Four air valves and their tubes on the back of a machine column need a guard that a fitter can take off while the thick conduit in the roof above them stays connected. Heights count down from the top of that roof, depths out from the column's face. The roof belongs to a fixed panel, is 81 mm wide and reaches 98 mm out; the panel also has two upright lips, 91 mm apart over their outsides, with M4 nuts 11 mm out at 30 and 180 mm down. The tubes bulge to 95 mm out, the valve block ends 189 mm down, and tubes and silencers leave downwards. The guard carries no load but knocks, in oil mist and plastic dust, and 400 a year are wanted.

Since the roof stays with the panel and the underside must stay open for tubes, only three faces are left: a plain channel. It slides on from behind and never touches the conduit.

DC01 sheet of 1.5 mm is stiff enough against knocks at this size. It is cut by laser, folded twice and powder coated. The channel is 95 mm wide outside, which makes 92 inside, to go over the lips. At 91 inside it would have no play: the lips measure 91 mm too, and some 0.08 mm of powder on each of the four faces that meet would make it about 0.3 mm tight. The extra millimetre leaves about 0.7 mm of play, and the screws draw the sides in. It is 200 mm high, so it covers the valve block by 11 mm, and its back stands 100 mm out, leaving 3.5 mm over the tubes.

The sides stop 1 mm short of the column, so the painted edge does not rub on the casting. They are deeper than the back is wide, so the last bend needs a gooseneck punch. The bends have 3 mm inner radius. Four 4.5 mm holes meet the nuts in the lips.

CAD program (build123d, mm):

```python
"""Valve cover. The origin lies 15 mm below the top of the roof and 60 mm inside the column's face; z points up, y out from the column."""

from typing import NamedTuple
from build123d import *

SIDES = (-1, 1)
CLEARANCE = {3: 3.4, 4: 4.5, 5: 5.5, 6: 6.6, 8: 9, 10: 11}
COUNTERBORE = {4: 8, 5: 9.5, 6: 11, 8: 14.5}
LEAD_IN = 0.5


class Drilling(NamedTuple):
    """One hole: its mouth, the way into the metal, and how it is finished (drill, tap or fit)."""
    at: tuple
    way: tuple
    d: float
    depth: float
    kind: str = "drill"
    blind: bool = False
    pitch: float = 0
    head: float = 0  # diameter of the counterbore, or of the countersink if nothing is sunk
    sunk: float = 0


def cleared(points, way, m, depth, sunk=0):
    return [Drilling(p, way, CLEARANCE[m], depth, head=COUNTERBORE[m] if sunk else 0, sunk=sunk) for p in points]


def on_x(x, points):
    return [(x, y, z) for y, z in points]


def span(ends):
    return ends[1] - ends[0]


COLUMN_HALF = 60
THIN = 1.5
BOX_HALF = 47.5  # 0.5 mm a side over the panel's lips, for powder and play
BOX_EDGE = 3
VALVE_BOX_SCREWS = [(71, -15), (71, -165)]
VALVE_BACK = 160
VALVE_BOX_Z = (-185, 15)
CUT = Mode.SUBTRACT


def outline(corners):
    """A polygon in the open sketch; a third number rounds that corner."""
    Polygon(*[c[:2] for c in corners], align=None)
    for c in corners:
        if len(c) == 3:
            round_at(c[:2], c[2])


def round_at(point, radius):
    fillet(vertices().sort_by_distance((*point, 0))[0], radius)


def folded(line, t, r=None):
    """The section of a sheet along its middle line, with square bends of inner radius r."""
    r = r or t
    ways = [(Vector(b) - Vector(a)).normalized() for a, b in zip(line, line[1:])]
    left, right = [], []
    for point, a, b in zip(line, ways[:1] + ways, ways + ways[-1:]):
        turn = round(a.cross(b).Z)
        along = a + b if turn else a
        for side, corners in ((1, left), (-1, right)):
            corner = (point[0] - side * along.Y * t / 2, point[1] + side * along.X * t / 2)
            corners.append((*corner, r if turn == side else r + t) if turn else corner)
    outline(left + right[::-1])


def drill(holes):
    """Cuts a table of holes, with tap-drill depth, counterbores, countersinks and the lead-ins of fits."""
    for h in holes:
        r = h.d / 2
        if h.sunk:
            wall = [(h.head / 2, 0), (h.head / 2, h.sunk), (r, h.sunk)]
        elif h.head or h.kind == "fit":
            mouth = h.head / 2 or r + LEAD_IN
            wall = [(mouth, 0), (r, mouth - r)]
        else:
            wall = [(r, 0)]
        wall.append((r, h.depth))
        if h.kind == "tap" and h.blind:
            wall += [(r - h.pitch / 2, h.depth), (r - h.pitch / 2, h.depth + 2 * h.pitch)]
        with BuildSketch(Plane(Plane(h.at, z_dir=h.way).location * Plane.XZ.location)) as half:
            Polygon((0, 0), *wall, (0, wall[-1][1]), align=None)
        revolve(half.sketch, Axis(h.at, h.way), mode=CUT)


x, y = BOX_HALF - THIN / 2, VALVE_BACK - THIN / 2
with BuildPart() as part:
    with BuildSketch(Plane.XY.offset(VALVE_BOX_Z[0])):
        folded([(-x, COLUMN_HALF + 1), (-x, y), (x, y), (x, COLUMN_HALF + 1)], THIN, BOX_EDGE)
    extrude(amount=span(VALVE_BOX_Z))
    for s in SIDES:
        drill(cleared(on_x(s * BOX_HALF, VALVE_BOX_SCREWS), (-s, 0, 0), 4, THIN))

result = part.part
```
